Two hinges at the back of a bench unit carry both a lid and a separate frame on one 8 mm pin each, and this is the leaf that ties the pin to the base; 400 are needed a year. Measured from the pin's axis, the base's rear wall lies 6.65 mm forward, starts 39.6 mm down and has M4 threads 30 mm either side, 52 and 92 mm down; the moving leaves fill the middle 39 mm of the pin and hang to 24 mm below it, clips on the pin stand 85 mm apart, and a cable gland starts 106 mm down. The height must adjust by 1.5 mm either way to set a foam seal, and a 90 N pull on the open lid puts 257 N on a strut at one side, which loads the nearer hinge with up to 304 N (257 x 553 / 468).

Everything that turns sits in the middle of the pin, so this leaf holds it at both ends. Two strips 22 mm wide rise from an 84 mm plate and curl into eyes, leaving a gap 40 mm wide and 28 mm deep for the moving leaves. The 84 mm fits between the clips with 0.5 mm at each end.

I make it from 2.5 mm S235 steel, laser cut, curled and powder coated. The plate is weakest across its upper two screws. Even if the whole 304 N pulled it square away from the wall, it would see 304 x 52 / (75 x 2.5² / 6) = 202 MPa, below the steel's 235.

The eyes have a bore of 8.3 mm for the 8 mm pin. Their outer radius is 6.65 mm, so the leaf's back lies flat on the wall without a joggle.

Four upright slots, 4.5 mm wide with 3 mm between end centres, give the 1.5 mm of adjustment each way. The plate ends 102 mm below the axis, 4 mm above the cable gland.

The model, in OpenSCAD:

```openscad
// Base leaf.

$fn = 96;

M4 = 4.5;
SETTING = 3;  // between a slot's end centres, to set the height on the foam seal
LEAF_T = 2.5;
EYE_R = 4.15;
KNUCKLE_R = EYE_R + LEAF_T;

knuckles = [[-31, 22], [31, 22]];  // middle, width
width = 84;  // plate
top = 28;
end = 102;
columns = [-30, 30];  // screws
rows = [52, 92];

corner_r = 3;
eps = 0.01;

module slot() {
    hull()
        for (y = [-SETTING / 2, SETTING / 2])
            translate([0, y]) circle(d = M4);
}

module plate() {
    difference() {
        hull() {
            translate([-width / 2, -top - corner_r]) square([width, corner_r]);
            for (x = [-1, 1])
                translate([x * (width / 2 - corner_r), -end + corner_r]) circle(corner_r);
        }
        for (x = columns, z = rows)
            translate([x, -z]) slot();
    }
}

// Open eye with its strap down to the plate
module knuckle() {
    difference() {
        union() {
            circle(KNUCKLE_R);
            translate([-KNUCKLE_R, -top - eps]) square([KNUCKLE_R, top + eps]);
        }
        circle(EYE_R);
        translate([-EYE_R, -top - 1]) square([EYE_R, top + 1]);
    }
}

union() {
    translate([0, -EYE_R, 0])
        rotate([90, 0, 0])
            linear_extrude(LEAF_T) plate();
    for (k = knuckles)
        translate([k[0], 0, 0])
            rotate([90, 0, 90])
                linear_extrude(k[1], center = true) knuckle();
}
```
